First gear of a battery toy: it sits on the motor and drives a crown gear at right angles. Distances run from the motor's face along its shaft.

- Motor shaft: 2.0 mm round, plain, ending at 9.4 mm. The gear must stay on by itself; it is fitted before the kit is packed.
- Crown gear: 38 teeth, module 0.5, pressure angle 20°. Its teeth lie from 6.5 to 7.6 mm. Their tips come within 1.65 mm of the motor's axis, and the disc behind them within 2.7 mm.
- Ratio: 4.75 to 1.
- With the gear on, the motor is pushed through a 6.2 mm hole.
- Up to 9,000 rpm; 2.5 mN m when stalled.
- Greased, and quiet enough for a living room.
- 30,000 a year.

A ratio of 4.75 against 38 teeth means 8 teeth, on a pitch radius of 2 mm. Stalled, they push with 2.5/2 = 1.25 N, which moulded acetal carries easily. Whether it is quiet enough is still open: at 9,000 rpm its teeth mesh 9,000/60 x 8 = 1,200 times a second, a pitch the ear hears well. I'll run the first moulded gears, greased and in their case, in a living room before the series starts.

So small a gear has little flesh round its bore. I shift the profile outward by 0.35 module, which lifts the root radius from 1.38 to 1.55 mm. That leaves 0.55 mm round the shaft and 0.1 mm under the crown's tips. The tip radius is held to 2.6 mm, 0.1 mm short of the crown's disc. At 5.2 mm across, the gear also passes the hole.

The bore is 1.94 mm, so the shaft stretches it by 3% and the grip needs no flat or glue. The bore must be held within 0.035 mm.

A length of 5 mm covers the crown's narrow teeth with about 2 mm to spare on each side. Two pin gates feed one end face, clear of the teeth.

CAD program (build123d, mm):

```python
"""Pinion. z = 0 is its outer end, 9.3 mm from the motor's face; z runs toward the motor."""

import math
from build123d import *

MODULE, PRESSURE_ANGLE, BACKLASH = 0.5, 20, 0.06
PINION_TEETH = 8
PINION_SHIFT = 0.35
PINION_TIP_R = 2.6
PINION_BORE = 1.94
PINION_LONG = 5.0


def polar(r, degrees, about=(0, 0)):
    return (about[0] + r * math.cos(math.radians(degrees)), about[1] + r * math.sin(math.radians(degrees)))


def stub(at, d, start, end, draft=0.0, mode=Mode.ADD, lead=0.0, plane=Plane.XY):
    """Adds a round boss, or cuts a hole: d across at start, narrowing by the draft, with a lead-in at its end."""
    long = abs(end - start)
    r = d / 2 - long * math.tan(math.radians(draft))
    tip = [(r, long - lead), (r - lead, long)] if lead else [(r, long)]
    with BuildPart() as part:
        with BuildSketch(Plane.XZ):
            Polygon((0, 0), (d / 2, 0), *tip, (0, long), align=None)
        revolve(axis=Axis.Z)
    add(Plane(plane.from_local_coords((*at, start)), z_dir=plane.z_dir * (end - start)).location * part.part, mode=mode)


def hole(at, d, start, end, draft=0.0, plane=Plane.XY):
    stub(at, d, start, end, draft, Mode.SUBTRACT, plane=plane)


def involute(teeth, shift, tip=None):
    """The section of a spur gear, with a tooth on +X."""
    angle, pitch = math.radians(PRESSURE_ANGLE), MODULE * teeth / 2
    base, root, tip = pitch * math.cos(angle), pitch - MODULE * (1.25 - shift), tip or pitch + MODULE * (1 + shift)
    thick = MODULE * (math.pi / 2 + 2 * shift * math.tan(angle)) - BACKLASH

    def half(r):
        roll = math.acos(min(base / r, 1))
        return math.degrees(thick / (2 * pitch) + math.tan(angle) - angle - math.tan(roll) + roll)

    foot = max(base, root)
    with BuildSketch() as sketch:
        with BuildLine():
            for middle in (360 * k / teeth for k in range(teeth)):
                for way in (-1, 1):
                    ThreePointArc(*[polar(r, middle + way * half(r)) for r in (foot, (foot + tip) / 2, tip)])
                    if foot > root:
                        Line(*[polar(r, middle + way * half(foot)) for r in (root, foot)])
                ThreePointArc(*[polar(tip, middle + way * half(tip)) for way in (-1, 0, 1)])
                ThreePointArc(*[polar(root, middle + a) for a in (half(foot), 180 / teeth, 360 / teeth - half(foot))])
        make_face()
    return sketch.sketch


with BuildPart() as part:
    extrude(involute(PINION_TEETH, PINION_SHIFT, PINION_TIP_R), PINION_LONG)
    hole((0, 0), PINION_BORE, 0, PINION_LONG)

result = part.part
```
